- Lower half of a toy robot's battery box. Children mustn't reach the cells without a tool.
- Datum: middle of the sole. It sits on 4 × 8 studs, 4.8 mm across, 1.7 high, 8 mm apart. Brick rails stand 16.1 mm to each side.
- Inside lies a cell pack 25 × 35 × 14 mm, its middle 2.5 mm behind the datum, on 0.5 mm tape.
- A circuit board, 28 × 60 × 1.6 mm, has its underside at 20.4 mm and 2.4 mm holes 24 mm before and behind the middle. A plug hangs 8 mm below it, in front of the cells, and the charging socket's legs reach 0.8 mm below it, over the cells.
- The lid meets this part at 19.2 mm, with 1.3 mm walls, and has screw bosses over the board's holes.
- The cells may swell by 1.6 mm.
- Someone may lift the whole robot, 4 N, by the box.
- 5,000 a year.

On a built robot a child can't reach the sole, so the screws go in there. ABS grips the studs, and injection moulding forms shell, sockets and pillars together.

The shell is 31.8 × 63.8 mm with 1.3 mm walls, and a 1.2 mm floor lies over the stud sockets. Two hollow pillars rise from the floor to the board. Their wells, 4.4 mm across at the top, open inside the tubes between the studs and end in screw seats at 17.5 mm. A 9.5 mm screw then passes 2.9 mm of plastic and the board and has 5 mm left for the lid's boss, so the same two screws clamp board and lid.

Four ribs hold the cells sideways with at least 0.2 mm of play. They rise 1.2 mm above the seam, where they carry the board's edges and locate the lid. Between cells and board 2.7 mm stays free, but only 1.9 mm under the charging socket's legs. The swelling takes 1.6 mm, which leaves 0.3 mm there, just enough for a shield 0.25 mm thick. The legs mustn't be any longer, or they could pierce a swollen cell.

The part in CadQuery (millimetres):

```python
"""Box base."""

import math
import cadquery as cq

MODULE, PLAY = 8, 0.2
PLATE_H, BRICK_H, ROOF = 3.2, 9.6, 1.2
STUD_D = 4.8
TUBE_BORE = 4.6
STUD_GRIP, TUBE_GRIP = 0.1, 0.02  # interference between studs and the walls, which spring, and the tubes, which hardly do
DRAFT, CORE_DRAFT = 0.5, 0.7
SLOPE, CORE_SLOPE = math.tan(math.radians(DRAFT)), math.tan(math.radians(CORE_DRAFT))
SOCKET_H = PLATE_H - ROOF
TUBE_D = MODULE * math.sqrt(2) - STUD_D + TUBE_GRIP
BOX_STUDS = (4, 8)
BOX_SEAM_Z = 2 * BRICK_H
BOX_WALL = 1.3
GATE_MARK_Z, GATE_MARK_D, GATE_MARK_H = (15.2, 22.8), 2, 0.2
BOARD_Z = 20.4
SCREWS = [(0, -24), (0, 24)]
SCREW_SEAT_Z = 17.5
SCREW_HOLE_D = 2.4
SCREW_WELL_D = 4.4
PACK = (25, 35, 14)
RIB_Y = (-10, 15)
RIB_T = 1.0


def span(studs):
    """Outside length of a piece of so many modules."""
    return studs * MODULE - PLAY


def socket_span(studs):
    """Between the walls that grip a row of studs."""
    return (studs - 1) * MODULE + STUD_D - STUD_GRIP


def grippers(nx, ny):
    """The tubes that stand between studs."""
    return (
        cq.Workplane("XY")
        .rarray(MODULE, MODULE, nx - 1, ny - 1)
        .circle(TUBE_D / 2)
        .circle(TUBE_BORE / 2)
        .extrude(SOCKET_H)
    )


def stud_socket(nx, ny):
    return (
        cq.Workplane("XY")
        .rect(socket_span(nx), socket_span(ny))
        .extrude(SOCKET_H)
        .cut(grippers(nx, ny))
    )


def gate_mark(z):
    """The shallow dish on the front face, with a pip in its middle."""
    face_y = abs(z - BOX_SEAM_Z) * SLOPE - span(BOX_STUDS[1]) / 2
    bottom, outward = cq.Vector(0, face_y + GATE_MARK_H, z), cq.Vector(0, -1, 0)
    dish = cq.Solid.makeCone(
        GATE_MARK_D / 2 - GATE_MARK_H, GATE_MARK_D / 2 + GATE_MARK_H, 2 * GATE_MARK_H, bottom, outward
    )
    pip = cq.Solid.makeCone(GATE_MARK_D / 5, GATE_MARK_D / 10, GATE_MARK_H, bottom, outward)
    return cq.Workplane(obj=dish).cut(cq.Workplane(obj=pip))


def box_outline(wall=0.0):
    return cq.Workplane("XY", origin=(0, 0, BOX_SEAM_Z)).rect(
        span(BOX_STUDS[0]) - 2 * wall, span(BOX_STUDS[1]) - 2 * wall
    )


def screw_cones(z, r_low, r_high, height):
    """A cone on the axis of each screw, standing at z."""
    cone = cq.Solid.makeCone(r_low, r_high, height)
    return (
        cq.Workplane("XY", origin=(0, 0, z))
        .pushPoints(SCREWS)
        .eachpoint(lambda loc: cone.moved(loc), True)
    )


base = box_outline().extrude(-BOX_SEAM_Z, taper=DRAFT).faces(">Z").edges().chamfer(0.15)
base = base.cut(box_outline(BOX_WALL).extrude(PLATE_H - BOX_SEAM_Z, taper=DRAFT))

# Ribs hold the cells, carry the board and locate the lid
inner = span(BOX_STUDS[0]) / 2 - BOX_WALL
x_foot, x_head, x_wall = PACK[0] / 2 + 0.2, PACK[0] / 2 + 0.4, inner + 0.3
for hand, y in ((hand, y) for hand in (-1, 1) for y in RIB_Y):
    rib = (
        cq.Workplane("XY", origin=(0, 0, PLATE_H))
        .moveTo(hand * (x_foot + x_wall) / 2, y)
        .rect(x_wall - x_foot, RIB_T + 0.35)
        .workplane(offset=BOX_SEAM_Z - PLATE_H)
        .moveTo(hand * (x_head + x_wall) / 2, y)
        .rect(x_wall - x_head, RIB_T)
        .loft(combine=True)
    )
    tab = cq.Workplane("XY", origin=(hand * (x_head + inner - 0.1) / 2, y, BOX_SEAM_Z)).box(
        inner - 0.1 - x_head, RIB_T, BOARD_Z - BOX_SEAM_Z, centered=(True, True, False)
    )
    base = base.union(rib).union(tab)

base = (
    base.cut(stud_socket(*BOX_STUDS))
    .union(screw_cones(PLATE_H, TUBE_D / 2 + 0.2, TUBE_D / 2, BOARD_Z - PLATE_H))
    .cut(screw_cones(0, SCREW_WELL_D / 2 + SCREW_SEAT_Z * CORE_SLOPE, SCREW_WELL_D / 2, SCREW_SEAT_Z))
    .cut(screw_cones(SCREW_SEAT_Z, SCREW_HOLE_D / 2, SCREW_HOLE_D / 2 + 0.05, BOARD_Z - SCREW_SEAT_Z))
    .cut(gate_mark(GATE_MARK_Z[0]))
)

result = base
```
